Between a cutting flame and the side of a small motor carriage hangs a flat shield; this is its outer sheet.

Datum: the sheet's centre, at its lowest setting, 55 mm above the plate.
- Two M6 bolts hold it against 12 mm round standoffs, 149 mm either side of centre and 26 mm up. The operator must be able to raise it 19 mm on them.
- A second sheet hangs 3 mm behind on eight M4 screws: ±161 and ±50 mm along at 33 mm up, ±150 and ±50 mm along at 33 mm down.
- A moving spindle end passes 172 mm ahead of centre.
- The carriage side to be covered runs from 165 mm behind centre to 160 mm ahead, up to 45 mm above centre. The lower edge must clear the plate.
- Radiant heat and spatter on the front face.
- 400 a year.

Copper spreads a local hot spot over the whole sheet, and steel spatter does not readily weld to it. The sheet is flat, so laser cutting makes it in one step with no tooling.

It measures 340 × 92 mm. The front edge lies 170 mm from centre, 2 mm short of the passing spindle. The lower edge is 9 mm above the plate at the lowest setting, and 28 mm when raised. At 2 mm thick it weighs 34 × 9.2 × 0.2 cm × 8.96 g/cm³ = 0.56 kg.

The two upright slots are 6.6 mm wide with 19 mm between end centres, which is the height adjustment. They run down from the bolt positions, so loosening the bolts lets the sheet rise. Eight 4.5 mm holes take the rear sheet's screws. The corners are rounded to 6 mm for the hands that set it.

CAD program (CadQuery, mm):

```python
"""Outer shield, drawn lying flat about its centre: x runs ahead, y up, and z from the back face toward the flame."""

import cadquery as cq

SHIELD_L = 340
SHIELD_H = 92
SHIELD_R = 6
SHIELD_T = 2
SHIELD_SCREWS = [(s * x, z) for s in (-1, 1) for x, z in ((161, 33), (50, 33), (150, -33), (50, -33))]
SLOT_X, SLOT_TOP, SLOT_L = 149, 26, 19
SLOT_W = 6.6

shield = (
    cq.Workplane("XY")
    .box(SHIELD_L, SHIELD_H, SHIELD_T, centered=(True, True, False))
    .edges("|Z")
    .fillet(SHIELD_R)
    .faces(">Z")
    .workplane(origin=(0, 0, 0))
    .pushPoints(SHIELD_SCREWS)
    .hole(2 * 2.25)
    .faces(">Z")
    .workplane(origin=(0, 0, 0))
    .pushPoints([(s * SLOT_X, SLOT_TOP - SLOT_L / 2) for s in (-1, 1)])  # the shield is set for height in these slots
    .slot2D(SLOT_L + SLOT_W, SLOT_W, 90)
    .cutThruAll()
)

result = shield
```
